- Seats the acoustic, recovery and camera gear on top of a survey vehicle's foam float.
- Datum: x ahead of mid-length, y to starboard.
- The float's top is flat from x 153 to 525 and 600 wide, but within 187 of the middle a notch cuts it back to x 162. It offers M6 inserts at (392, 0) and (240, ±42).
- Each of these has two M5 threads in its foot, spaced across the vehicle: modem (303, 0), 80 apart; transponder (306, 100), positioning transducer (194, 0) and flashers (371, ±66), 30 apart.
- Two mast sockets at (428, ±46) are held by three M5 screws from above on 42 mm circles. Camera brackets take M4 screws from above at (503, ±43) and (466, ±43).
- Four leads rise through a 34 mm way at (440, 0).
- About 7 kg in all, in sea water; one a year.

Foam can't hold twenty small screws, so the instruments share one plate that needs only three M6 screws into the float. It's routed from 15 mm HDPE, which doesn't corrode and adds no weight in water.

Instruments with threaded feet are screwed from below. Their M5 heads are countersunk into the underside, so the plate still lies flat on the foam. With 25 mm screws, 10 mm reaches into each foot.

Sockets and brackets are screwed from above and come off on deck. HDPE would lose a thread after a few removals, so they get steel inserts as long as the plate is thick. These are pressed in from below, with a countersunk head, so that their screws pull them tighter.

The outline follows the instruments and stays on the flat of the float, but for its inboard end, which overhangs the notch by 4 mm and carries nothing there. It's 357 mm long, with a wider lobe to starboard for the transponder. The top edges are rounded by 3 mm.

The model, in CadQuery:

```python
"""Instrument plate, its underside on z = 0. Here x runs astern, so the brief's x values are negative; y is to starboard."""

from math import cos, radians, sin
import cadquery as cq

CLEAR = {3: 3.4, 4: 4.5, 5: 5.5, 6: 6.6, 8: 9.0}
PLASTIC_PRESS = 0.1
INSERTS = {4: (7, 10), 5: (8, 11), 6: (10, 14)}  # body and head of the knurled inserts, pressed in from behind so that their screws draw them home
EDGE_ROUND = 3
CABLE_WAY_X = 440
CABLE_WAY_D = 34
TOP_T = 15
TOP_OUTLINE = [(-515, -52, 6), (-390, -98, 20), (-345, -98, 20), (-158, -26, 10), (-158, 26, 10), (-278, 134, 20), (-335, 134, 20), (-390, 98, 20), (-515, 52, 6)]
TOP_SCREWS = [(-392, 0), (-240, -42), (-240, 42)]
MODEM_AT, TRANSPONDER_AT, PINGER_AT = (-303, 0), (-306, 100), (-194, 0)
FLASHERS_AT, MASTS_AT = [(-371, -66), (-371, 66)], [(-428, -46), (-428, 46)]
FOOT_SPAN, MODEM_SPAN, SINK_D = 30, 80, 11.2  # two M5 under each instrument
FOOT_SCREWS = [(x, y + s * span / 2) for (x, y), span in [(MODEM_AT, MODEM_SPAN), *((at, FOOT_SPAN) for at in (TRANSPONDER_AT, PINGER_AT, *FLASHERS_AT))] for s in (-1, 1)]
SOCKET_PCD = 42
BRACKET_HOLES = [(-503, 43), (-466, 43)]
DOWN = (0, 0, -1)
BOTH = (-1, 1)


def circle_of(pcd, count, start=0):
    return [(pcd / 2 * cos(radians(start + 360 * k / count)), pcd / 2 * sin(radians(start + 360 * k / count))) for k in range(count)]


def from_below(points):
    """Points as seen on the underside, where the local y is reversed."""
    return [(x, -y) for x, y in points]


def insert_hole(d):
    return dict(diameter=INSERTS[d][0] - PLASTIC_PRESS, cskDiameter=INSERTS[d][1], cskAngle=90)


SOCKET_HOLES = circle_of(SOCKET_PCD, 3, 60)
SOCKET_THREADS, BRACKET_THREADS = [(x + a, y + b) for x, y in MASTS_AT for a, b in SOCKET_HOLES], [(x, s * y) for s in BOTH for x, y in BRACKET_HOLES]

plate = cq.Workplane("XY").polyline([(x, y) for x, y, _ in TOP_OUTLINE]).close().extrude(TOP_T)
for x, y, size in TOP_OUTLINE:
    plate = plate.edges(cq.selectors.NearestToPointSelector((x, y, TOP_T / 2))).fillet(size)
plate = plate.faces(">Z").edges().fillet(EDGE_ROUND)

underside = cq.Workplane(cq.Plane(origin=(0, 0, 0), xDir=(1, 0, 0), normal=DOWN))
plate = (
    plate.copyWorkplane(underside)
    .pushPoints([(-CABLE_WAY_X, 0)])
    .hole(CABLE_WAY_D)
    .pushPoints(from_below(TOP_SCREWS))
    .hole(CLEAR[6])
    .pushPoints(from_below(SOCKET_THREADS))
    .cskHole(**insert_hole(5))
    .pushPoints(from_below(BRACKET_THREADS))
    .cskHole(**insert_hole(4))
    .pushPoints(from_below(FOOT_SCREWS))
    .cskHole(CLEAR[5], SINK_D, 90)
)

result = plate
```
